Upper half of a toy robot's right shoe. Datum: the leg's middle plane, the leg's ankle pin, and the floor.

Two ankle pins, 2 by 14 mm, lie crosswise 20 mm up, the second 16 mm behind the first. They are fixed in a leg 9 by 6 mm and a link 3.6 by 5.4 mm (9 mm wide round its pin), which swing 10 degrees each way. The shoe goes on after them. A sole closes it at 5 mm up and cradles these pins from below. It also cradles the roller pins 13 mm ahead and 22 mm behind, 5 mm up, and a pawl's pivot 6.5 mm ahead, 10 mm up. Two 2.3 mm screws come through it, 23 mm ahead and 3 inward, and 11 mm behind and 14 outward. The pawl's blade, on the inner side, tops out 11.8 mm up over the front roller and mustn't fall over when the toy is upturned. The toe takes an inlaid emblem with a 1.8 mm peg. Pull: 67 N, down between the ankle pins, and down or back at the toe, 26 mm ahead and 16 mm up. 100,000 a year.

With the pins already in the legs, the shoe must pass over them and then hold them. Notches 2.4 mm wide lie 2.5 mm behind each pin's place: the shoe rises, shifts back, and the sole's cradles lock it there. The openings in the cuff are 9.3 by 11.3 mm, enough for the swing and little more.

It is an ABS moulding, 1.5 mm thick and drawn upward. Two ribs flank the leg, 9.9 mm apart, with their undersides stepped over the pins. They take the pull on the ankle pins and the floor's push on the roller pins. The pull down at the toe is the worst: it levers against the link's pin and puts 67 × (26 + 16) / 16 = 176 N on the leg's pin, or 88 N on each rib. The ribs are 1.3 mm thick there, so over the pin's full width that is 88 / (2 × 1.3) = 34 MPa, and ABS yields at about 40. The undersides are flat, so the pin dents them first: at 40 MPa it needs a strip 1.7 mm wide, for which it sinks in by nearly 0.5 mm. That loosens the ankle a little, but the pin stays caught under the 4 mm or more of rib above it.

A small rib 13.1 mm above the floor stops the pawl after about 13 degrees. The emblem's bed is 0.55 mm deep, which leaves most of the wall under it. Two bosses take the sole's screws.

The model, in CadQuery:

```python
"""Right shoe, upper half. x runs outward and y backward, with the leg's middle plane at x = 21 and its ankle pin at y = -4; z is the height above the floor.
The stay is the link behind the leg."""

import math
import cadquery as cq

WALL = 1.5
RIB = 0.9
RIB_DRAFT = 0.6
RUN = 0.2
PLAY = 0.15
CLOSE = 0.1
PILOT = 1.9
BOSS = 4.8
FAR = 60
SHOE_PLAN = [(22.5, -37), (13.5, -34.6), (8.4, -26.5), (7, -14), (6.4, 1.5), (6.6, 15), (10.6, 24.5), (19, 28), (29, 25.5), (38.5, 16.5), (45, 3.5), (47.5, -10), (45, -22), (38.5, -30.5), (31, -35.2)]
SHOE_CROWN = (19.5, -1)
SHOE_SEAM_Z = 5
SHOE_HIGH = 20
SHOE_FULL = 2.2
CUFF_BASE, CUFF_TOP, CUFF_SLOPE = (22.4, 3.6, 12.9, 17.8, 16), (20.8, 3.8, 10.6, 16.2, 29.1), 23  # x, y, half width, half length, z
CUFF_OPENING_L, BAYONET = 11.3, 2.5  # the ankle pins pass notches this far behind their places
BADGE_SUNK = 0.55
LIGHTNING = [(25, -13.4), (29.1, -12.8), (27.2, -15.8), (31, -15.6), (23.3, -25.4), (24.8, -19.2), (20.9, -20)]
BADGE_PEG_AT = (24.4, -17.8)
BADGE_PEG_D = 1.8
SHOE_SCREWS, SHOE_SCREW_Z = [(18, -27), (35, 7)], 5.6
LEG_X = 21
LEG_WIDE = 9
LEG_Y = -4
STAY_Y = 12
ANKLE_Z = 20
PIN_D = 2
ANKLE_PIN_L = 14
PIN_NOTCH = 2.4
ROLLER_Y = -17
HEEL_Y = 18
ROLLER_Z = 5
ROLLER_HALF = LEG_WIDE / 2
PAWL_Y = ROLLER_Y + 6.5
PAWL_Z = 10
PAWL_STOP_Y = ROLLER_Y + 1
PAWL_STOP_Z = 13.1
SHOE_PINS = [(ROLLER_Y, ROLLER_Z), (PAWL_Y, PAWL_Z), (LEG_Y, ANKLE_Z), (STAY_Y, ANKLE_Z), (HEEL_Y, ROLLER_Z)]


def curve(ring):
    """A closed smooth wire through points, in three stretches."""
    ring, third = [cq.Vector(*p) for p in ring], len(ring) // 3
    whole = cq.Edge.makeSpline(ring, periodic=True, parameters=list(range(len(ring) + 1)))
    ways = [cq.Vector(whole._geomAdaptor().DN(k, 1)) for k in range(0, len(ring) + 1, third)]
    return cq.Wire.assembleEdges([
        cq.Edge.makeSpline((ring + ring)[k * third:(k + 1) * third + 1], tangents=ways[k:k + 2], parameters=list(range(third + 1)), scale=False)
        for k in range(3)
    ])


def grown(points, by):
    """The same corners, moved outward."""
    way = math.copysign(1, sum(a[0] * b[1] - a[1] * b[0] for a, b in zip(points, points[1:] + points[:1])))
    out = []
    for a, p, b in zip(points[-1:] + points[:-1], points, points[1:] + points[:1]):
        come = cq.Vector(p[0] - a[0], p[1] - a[1]).normalized()
        go = cq.Vector(b[0] - p[0], b[1] - p[1]).normalized()
        shift = way * by / (1 + come.dot(go))
        out.append((p[0] + (come.y + go.y) * shift, p[1] - (come.x + go.x) * shift))
    return out


def oval(u, v, wide, high, full=2, count=12):
    """Points on an oval about (u, v); a fullness of 2 gives an ellipse, more a squarer shape."""
    out = []
    for k in range(count):
        angle = math.radians(360 * k / count - 90)
        c, s = math.cos(angle), math.sin(angle)
        size = (abs(c) ** full + abs(s) ** full) ** (-1 / full)
        out.append((u + wide * size * c, v + high * size * s))
    return out


def block(x, y, wide, long, start, end):
    """A block about (x, y), true to size at its start and widening by the ribs' draft."""
    more = 2 * abs(end - start) * math.tan(math.radians(RIB_DRAFT))
    return (
        cq.Workplane("XY", origin=(x, y, start))
        .rect(wide, long)
        .workplane(offset=end - start)
        .rect(wide + more, long + more)
        .loft(ruled=True)
    )


def peg(at, d, start, end, draft):
    """A round pin or hole, d across at its start and narrowing by the draft."""
    long = end - start
    tip = d / 2 - long * math.tan(math.radians(draft))
    return cq.Workplane(obj=cq.Solid.makeCone(d / 2, tip, long, cq.Vector(*at, start)))


def pilot_hole(at, start, end):
    """For a thread-forming screw."""
    return peg(at, PILOT, start, end, 0.8)


def shoe_dome(inset=0):
    """A smooth dome over a closed outline, rising toward the crown point."""
    base, high, wires = grown(SHOE_PLAN, -inset), SHOE_HIGH - inset, []
    for size in (1, 0.985, 0.94, 0.86, 0.75, 0.61, 0.45, 0.29, 0.14):
        rise = (1 - size ** SHOE_FULL) ** (1 / SHOE_FULL)
        size *= 1 - 0.035 * rise
        wires.append(curve([
            (SHOE_CROWN[0] + (u - SHOE_CROWN[0]) * size, SHOE_CROWN[1] + (v - SHOE_CROWN[1]) * size, SHOE_SEAM_Z + high * rise)
            for u, v in base
        ]))
    return cq.Workplane(obj=cq.Solid.makeLoft(wires))


def shoe_cuff(inset=0):
    x, y, wide, long, z = CUFF_BASE
    base = curve([(u, v, z - 2 * inset) for u, v in oval(x, y, wide - inset, long - inset, 2.5)])
    x, y, wide, long, z = CUFF_TOP
    slope = math.radians(CUFF_SLOPE)
    top = curve([
        (x + u * math.cos(slope), y + v, z - inset + u * math.sin(slope))
        for u, v in oval(0, 0, wide - inset, long - inset, 2.5)
    ])
    cuff = cq.Workplane(obj=cq.Solid.makeLoft([base, top], True))
    return cuff if inset else cuff.faces(">Z").edges().fillet(1.4)


def shoe_room(inset):
    return shoe_dome(inset).union(shoe_cuff(inset))


def stairs(more=0):
    """The side view of the sole's ribs: a tread just over each pin."""
    (y0, z0), (y1, z1), (y2, z2), (y3, _), (y4, z4) = [(y, z + PIN_D / 2 + CLOSE / 2) for y, z in SHOE_PINS]
    a, b, c = (y0 + y1) / 2 + 0.6 - more, (y1 + y2) / 2 + 0.2 - more, (y3 + y4) / 2 + 0.4 + more
    return (
        cq.Workplane("YZ")
        .polyline([(-30, 0), (-30, z0), (a - 0.2, z0), (a, z1), (b - 0.2, z1), (b, z2), (c - 0.3, z2), (c, z4), (30, z4), (30, 0)])
        .close()
        .extrude(FAR)
    )


def shoe_ribs(start, end, thick):
    middle = LEG_WIDE / 2 + 0.45 + thick / 2
    return [block(LEG_X + way * middle, (ROLLER_Y + HEEL_Y) / 2, thick, HEEL_Y - ROLLER_Y + 2 * 2.8, start, end) for way in (1, -1)]


def pin_notch(x, y, start, end):
    """Lets an ankle pin pass."""
    return block(x, y, ANKLE_PIN_L + 2 * RUN, PIN_NOTCH, start, end)


def cuff_openings():
    """One for the leg and one for the stay, too short for a fingertip beside them."""
    shapes = []
    for y in (LEG_Y, STAY_Y):
        shapes.append(
            cq.Workplane("XY", origin=(LEG_X, y, 22))
            .rect(LEG_WIDE + 2 * PLAY, CUFF_OPENING_L)
            .extrude(40 - 22)
            .edges("|Z")
            .fillet(0.4)
        )
        shapes.append(pin_notch(LEG_X, y + BAYONET, 40, SHOE_SEAM_Z))
    return shapes


def shoe_upper():
    core, room = shoe_room(WALL / 2), shoe_room(WALL)
    shoe = shoe_dome().union(shoe_cuff()).cut(room)
    for rib in shoe_ribs(SHOE_SEAM_Z, 40, 1):
        shoe = shoe.union(rib.intersect(core).cut(stairs(0.3)))
    for at in SHOE_SCREWS:
        shoe = shoe.union(peg(at, BOSS - 0.4, SHOE_SCREW_Z, 40, -RIB_DRAFT).intersect(core))
    for at in SHOE_SCREWS:
        shoe = shoe.cut(pilot_hole(at, SHOE_SCREW_Z, 30).intersect(shoe_dome(WALL - 0.2)))
    for opening in cuff_openings():
        shoe = shoe.cut(opening)
    return shoe


def badge_prism(more=0):
    """The bolt of the right toe."""
    return cq.Workplane("XY", origin=(0, 0, 10)).polyline(grown(LIGHTNING, more)).close().extrude(40 - 10)


stop = block(LEG_X - (ROLLER_HALF + 2) / 2, PAWL_STOP_Y, ROLLER_HALF, RIB, PAWL_STOP_Z, 40)
badge = badge_prism(0.06).cut(shoe_dome().translate((0, 0, -BADGE_SUNK)))
badge_hole = cq.Workplane("XY", origin=(*BADGE_PEG_AT, 15)).circle((BADGE_PEG_D + 0.1) / 2).extrude(40 - 15)

result = shoe_upper().union(stop.intersect(shoe_dome(WALL / 2))).cut(badge).cut(badge_hole)
```
